A trim strip is wanted to hide the joint between a robot's front panel and its right side shell. The joint is an open gap that climbs the chest, 7 to 10 mm wide, and runs back over the shoulder, where it widens to about 20 mm, and to about 30 mm at its rear end. From the floor point midway between the drive wheels, its middle passes (right as seen from the front, ahead, up) 117, 230, 317; 127, 206, 640; 172, 128, 851; and ends at 181, -55, 881 mm. Both shells are smooth and curve two ways. The joint ends at the rear shell, whose front edge lies in a plane that leans 11 degrees forward and passes 58 mm behind the floor point at a height of 881 mm. For service the side shell comes off and the front panel stays, so the strip may be fixed to the side shell only. It sees wiping, knocks and indoor light. Order quantity: 300 a year.

The strip must follow a surface that curves two ways, which bent sheet cannot do. ABS sheet, vacuum-formed over a tool with the same skin, does it at low tool cost; a router then trims the outline, and the part is painted.

It comes off its tool in one direction, halfway between ahead and sideways and about 29 degrees upward. That suits both the upright chest and the top of the shoulder, so one piece can cover the whole joint. Only the rear end needs a cut of its own: an edge that is straight as seen along that direction bows forward on the domed shoulder, stops up to 10 mm short of the rear shell and leaves a hole about 30 mm wide. So the rear edge is trimmed in a plane parallel to the rear shell's front edge and 2.5 mm ahead of it, which adds about 7 mm in the middle and leaves only a 2.5 mm seam. For this cut the router is tilted 31 degrees from the tool's direction.

The wall is 2 mm. The width is about 41 mm at the lower end, 31 mm on the chest and 43 mm at the shoulder. This leaves 13 to 17 mm lying on the side shell along the chest, about 12 mm over the shoulder and about 6 mm at the rear end. On all this lap, 0.2 mm adhesive tape holds it without screws or holes. The other edge only laps the front panel, so the strip leaves with the side shell.

The part in CadQuery (millimetres):

```python
"""Right band. The tables have X to the right, Y to the rear and Z up, from the floor point midway between the drive wheels.
The finished part keeps that origin, but is turned so that Z is the way it leaves its tool."""

import math
import cadquery as cq

TRIM_WALL = 2  # thickness of the formed strip
TAPE = 0.2
SKIRT_Z, BACK_Y, BACK_LEAN = 22, 225, 11  # the rear shell's front edge starts here at the skirt and leans forward
BAND_GAP = 2.5  # between the strip's rear edge and the rear shell
BAND_TAIL = (7, 8)  # in the tool's view, both long edges run straight on by this, past the rear cut
BODY = [
    (-60, 309, -230, 288, 7.2, 3.5, -10), (30, 308, -230, 288, 7.5, 3.5, -10), (130, 304, -230, 288, 7.9, 3.3, -10),
    (240, 314, -230, 280, 8.0, 3.3, -10), (340, 305, -230, 258, 6.6, 2.9, -10), (420, 277, -227, 224, 4.7, 2.4, -10),
    (500, 239, -223, 193, 3.9, 2.4, -10), (590, 208, -218, 169, 4.0, 2.7, -10), (690, 183, -214, 151, 4.0, 3.1, -10),
    (780, 188, -201, 133, 4.0, 3.5, -10), (845, 202, -169, 113, 3.9, 3.5, -10), (882, 221, -121, 94, 3.9, 3.3, -10),
    (900, 172, -90, 71, 3.4, 3.2, -10), (899, 100, -72, 38, 2.5, 2.5, -15), (899, 30, -45, 5, 2.0, 2.0, -20)]
BAND_PULL = (0.62, -0.62, 0.48)
BAND_INNER = [(98, -230, 317), (101, -227, 410), (108, -220, 520), (113, -211, 640), (119, -198, 738), (132, -181, 793),
              (156, -140, 854), (173, -99, 884), (182, -52, 893), (184, 0, 894), (166, 53, 892)]
BAND_OUTER = [(139, -230, 317), (141, -226, 410), (143, -216, 520), (143, -201, 640), (147, -185, 738), (163, -163, 790),
              (191, -115, 848), (206, -80, 863), (211, -40, 866), (211, 8, 866), (198, 58, 868)]
FACE_R = 700


def cos(degrees):
    return math.cos(math.radians(degrees))


def sin(degrees):
    return math.sin(math.radians(degrees))


BACK = cq.Plane((0, BACK_Y, SKIRT_Z), (-1, 0, 0), (0, cos(BACK_LEAN), sin(BACK_LEAN)))
BAND_VIEW = cq.Plane((0, 0, 0), (1, 1, 0), BAND_PULL)


def blend(rows, t):
    """The row at t on the cubic B-spline that the rows control; it starts on the first row and ends on the last."""
    ends = [[2 * a - b for a, b in zip(rows[i], rows[j])] for i, j in ((0, 1), (-1, -2))]
    padded = [ends[0], *rows, ends[1]]
    k = min(max(int(t), 0), len(rows) - 2)
    f = t - k
    weights = ((1 - f) ** 3, 3 * f**3 - 6 * f * f + 4, -3 * f**3 + 3 * f * f + 3 * f + 1, f**3)
    return [sum(w * v for w, v in zip(weights, column)) / 6 for column in zip(*padded[k:k + 4])]


def skin_point(rows, t, turn):
    """A point of the section at t, which is two halves of superellipses."""
    level, half, front, rear, full_front, full_rear, widest, *bow = blend(rows, t)
    across, along = cos(turn), sin(turn) * (rear - front) / 2
    full, depth = (full_rear, rear - widest) if along > 0 else (full_front, widest - front)
    reach = (abs(across) ** full + abs(along / depth) ** full) ** (-1 / full)
    x = half * reach * across
    return cq.Vector(x, widest + reach * along, level + sum(bow) * (FACE_R - math.sqrt(FACE_R**2 - x**2)))


def skin_normal(rows, t, turn):
    around = skin_point(rows, t, turn + 0.05) - skin_point(rows, t, turn - 0.05)
    return around.cross(skin_point(rows, t + 0.001, turn) - skin_point(rows, t - 0.001, turn)).normalized()


def hull(rows, out, around, between):
    """The solid lofted through the rows, grown by out along its normals."""
    rings, last = [], (len(rows) - 1) * between
    turns = [270 + 360 * k / around for k in range(around)]
    for i in range(last + 1):
        points = [skin_point(rows, i / between, a) + skin_normal(rows, i / between, a) * out for a in turns]
        if i in (0, last):
            points = [cq.Vector(p.x, p.y, points[0].z) for p in points]
        ring = cq.Edge.makeSpline(points, periodic=True, parameters=list(range(around + 1)))
        rings.append(cq.Wire.assembleEdges([ring]))
    return cq.Solid.makeLoft(rings)


def body(out=0):
    return hull(BODY, out, 72, 3)


def seen(view, points):
    """Points as they lie in a view."""
    return [view.toLocalCoords(cq.Vector(p)).toTuple()[:2] for p in points]


def stretches(points):
    """A smooth line through the points, laid in eight stretches."""
    line = cq.Edge.makeSpline([cq.Vector(p) for p in points])
    return [
        cq.Edge.makeSpline(
            [line.positionAt((k + i / 8) / 8) for i in range(9)],
            tangents=[line.tangentAt(k / 8), line.tangentAt((k + 1) / 8)],
            scale=False,
        )
        for k in range(8)
    ]


def largest(part):
    return max(part.solids().vals(), key=lambda solid: solid.Volume())


def on_tool(view, shell):
    """The shell in the frame of its view."""
    return cq.Workplane(obj=largest(shell).moved(view.location.inverse))


def make_right_band():
    inner, outer = seen(BAND_VIEW, BAND_INNER), seen(BAND_VIEW, BAND_OUTER)
    tail = [(x + BAND_TAIL[0], y + BAND_TAIL[1]) for x, y in (inner[-1], outer[-1])]
    outline = cq.Wire.assembleEdges([
        *stretches(inner),
        cq.Edge.makeLine(cq.Vector(inner[-1]), cq.Vector(tail[0])),
        cq.Edge.makeLine(cq.Vector(tail[0]), cq.Vector(tail[1])),
        cq.Edge.makeLine(cq.Vector(tail[1]), cq.Vector(outer[-1])),
        *stretches(outer[::-1]),
        cq.Edge.makeLine(cq.Vector(outer[0]), cq.Vector(inner[0])),
    ]).moved(BAND_VIEW.location * cq.Location((0, 0, 330)))
    strip = cq.Solid.extrudeLinear(outline, [], cq.Vector(BAND_PULL) * 320)
    behind = cq.Workplane(BACK).workplane(offset=-BAND_GAP).rect(4000, 4000).extrude(2000)
    part = (
        cq.Workplane(obj=strip)
        .cut(behind)  # the rear edge follows the rear shell
        .intersect(cq.Workplane(obj=body(TAPE + TRIM_WALL)))
        .cut(cq.Workplane(obj=body(TAPE)))
    )
    return on_tool(BAND_VIEW, part)


result = make_right_band()
```
